This part closes the front of a servo motor, holds its front bearing against thrust and carries the shaft seal. Measure depths from the end of the bracket's pilot; nothing may stand in front of that plane.

The bracket offers a recess 90 across and 8 deep, then a bore of 64 down to 9.9. Four blind M4 threads open in the recess floor on radius 38, at 45° to the axes. The bearing's outer ring, 62 outside and 52.4 inside on its face, begins at a depth of 10. It must be clamped without rattle, and may push forward with 490 N.

The seal is a standard 30 × 45 × 7. Behind it a retaining ring turns with the shaft, reaching radius 19.3 from a depth of 8.5. Gear oil splashes from the front and none may pass the joint. We make 20,000 motors a year.

Clamping decides the depth. The disc is 7.7 mm thick and its nose another 2.3, so the nose meets the bearing at 10 mm while the disc still stands 0.3 mm off the recess floor. The screws therefore load the ring and not the bracket. Thrust adds 490/4 = 123 N to each.

The nose is 61.7 mm across, which leaves room for an O-ring of 1.5 mm cord in the 64 mm bore. That lies inside the screws, so their holes need no seal.

At this volume the disc is die-cast in A380 with its screw holes and eight front pockets, 5 mm deep, which keep the section even. Rim, nose and seal bore are then turned. The seal sits 0.8 mm below the front against a lip of 41 mm bore, which clears the retaining ring by 1.2 mm. Notches 4 mm deep sink the screw heads, 3.1 mm high.

CAD program (CadQuery, mm):

```python
"""Bearing cover."""

import math
import cadquery as cq

STOCK = 0.4
CORE_DRAFT = 2
LEAD = 0.5
EDGE_BREAK = 0.3  # on cut edges that a hand meets
SLIP = 0.04  # comes off every spigot
CLEAR = {2.5: 2.9, 3: 3.4, 4: 4.5, 5: 5.3}
GROOVE_DEEP = 1.15
CAP_D, CAP_T, CAP_NOSE, CAP_NOSE_BORE = 90, 7.7, 2.3, 54
CAP_SCREW_R = 38
CAP_NOTCH_W = 9.5
CAP_NOTCH_DEEP = 4
CAP_POCKET_IN, CAP_POCKET_OUT, CAP_POCKET_DEEP, CAP_RIB, CAP_LAND = 26, 40.5, 5, 5, 15
CAP_RING_D = 64
CAP_LEAD = 0.3
CAP_RELIEF = 0.15
SEAL_D = 45
SEAL_W = 7
SEAL_SUNK = 0.8
SEAL_LIP_D = 41
SEAL_LIP_T = 1.2
SEAL_SEAT = SEAL_SUNK + SEAL_W
FRONT_BEARING = (30, 62, 16)


def polar(radius, degrees):
    return radius * math.cos(math.radians(degrees)), radius * math.sin(math.radians(degrees))


def circle_of(radius, first, count=4):
    return [polar(radius, first + 360 * k / count) for k in range(count)]


def turned(points):
    """Half a section, as (radius, z) corners, revolved about Z."""
    return cq.Workplane("XZ").polyline(points).close().revolve(360, (0, 0, 0), (0, 1, 0))


def rim(radius):
    """Picks the circular edges of one radius."""
    return lambda e: e.geomType() == "CIRCLE" and abs(e.radius() - radius) < 1e-3


def notch(place, way, width):
    """A round-ended notch about a screw, open in the direction way."""
    return (
        cq.Workplane("XY", origin=(*place, 0))
        .transformed(rotate=(0, 0, way))
        .center(width, 0)
        .slot2D(3 * width, width)
    )


CAP_SCREWS = circle_of(CAP_SCREW_R, 45)


def bearing_cover_casting():
    """z = 0 is the front face; the die parts at the back of the disc."""
    back, nose, lip = -CAP_T - STOCK, -CAP_T - CAP_NOSE - STOCK, -SEAL_SEAT - SEAL_LIP_T
    nose_root = FRONT_BEARING[1] / 2 + STOCK + 0.1
    casting = turned([
        (SEAL_D / 2 - STOCK, 0),
        (CAP_D / 2 + STOCK, 0),
        (CAP_D / 2 + STOCK + 0.2, back),
        (nose_root, back),
        (FRONT_BEARING[1] / 2 + STOCK, nose),
        (CAP_NOSE_BORE / 2 + 0.1, nose),
        (CAP_NOSE_BORE / 2, lip),
        (SEAL_LIP_D / 2, lip),
        (SEAL_LIP_D / 2 + 0.1, -SEAL_SEAT + STOCK),
        (SEAL_D / 2 - STOCK - 0.25, -SEAL_SEAT + STOCK),
    ])
    casting = casting.edges().filter(rim(nose_root)).fillet(0.5)
    casting = casting.edges().filter(rim(CAP_NOSE_BORE / 2)).fillet(0.8)

    pockets = cq.Sketch().circle(CAP_POCKET_OUT).circle(CAP_POCKET_IN, mode="s")
    for angle, width in ((0, CAP_RIB), (90, CAP_RIB), (45, CAP_LAND), (135, CAP_LAND)):
        pockets = pockets.rect(CAP_D, width, angle=angle, mode="s")
    pockets = pockets.reset().vertices().fillet(2).reset()
    casting = casting.cut(
        cq.Workplane("XY").placeSketch(pockets).extrude(-CAP_POCKET_DEEP, taper=2 * CORE_DRAFT)
    )
    floor = cq.selectors.BoxSelector(
        (-CAP_D, -CAP_D, -CAP_POCKET_DEEP - 0.1), (CAP_D, CAP_D, 0.1 - CAP_POCKET_DEEP)
    )
    casting = casting.edges(floor).fillet(1)

    for k, screw in enumerate(CAP_SCREWS):
        casting = casting.cut(
            notch(screw, 45 + 90 * k, CAP_NOTCH_W).extrude(-CAP_NOTCH_DEEP, taper=2 * CORE_DRAFT)
        )
    holes = (
        cq.Workplane("XY", origin=(0, 0, -CAP_NOTCH_DEEP))
        .pushPoints(CAP_SCREWS)
        .circle(CLEAR[4] / 2 + 0.3)
        .extrude(back + CAP_NOTCH_DEEP, taper=2 * CORE_DRAFT)
    )
    return casting.cut(holes)


CAP_R, CAP_NOSE_R = (CAP_D - SLIP) / 2, CAP_RING_D / 2 - GROOVE_DEEP
CAP_FRONT = [(CAP_R - CAP_RELIEF - EDGE_BREAK, 0), (CAP_R - CAP_RELIEF, -EDGE_BREAK), (CAP_R - CAP_RELIEF, LEAD - CAP_NOTCH_DEEP), (CAP_R, -CAP_NOTCH_DEEP)]
CAP_BACK = [(CAP_R, LEAD - CAP_T), (CAP_R - LEAD, -CAP_T), (CAP_NOSE_R, -CAP_T), (CAP_NOSE_R, CAP_LEAD - CAP_T - CAP_NOSE), (CAP_NOSE_R - CAP_LEAD, -CAP_T - CAP_NOSE)]
CAP_BORE = [(SEAL_D / 2 + LEAD, 0), (SEAL_D / 2, -2 * LEAD), (SEAL_D / 2, -SEAL_SEAT), (SEAL_LIP_D / 2 - 1, -SEAL_SEAT)]

end = -CAP_T - CAP_NOSE
cover = (
    bearing_cover_casting()
    .cut(turned([(CAP_D, 0), *CAP_FRONT, *CAP_BACK, (0, end), (0, end - 1), (CAP_D, end - 1)]))
    .cut(turned([*CAP_BORE, (SEAL_LIP_D / 2 - 1, 0)]))
)

result = cover
```
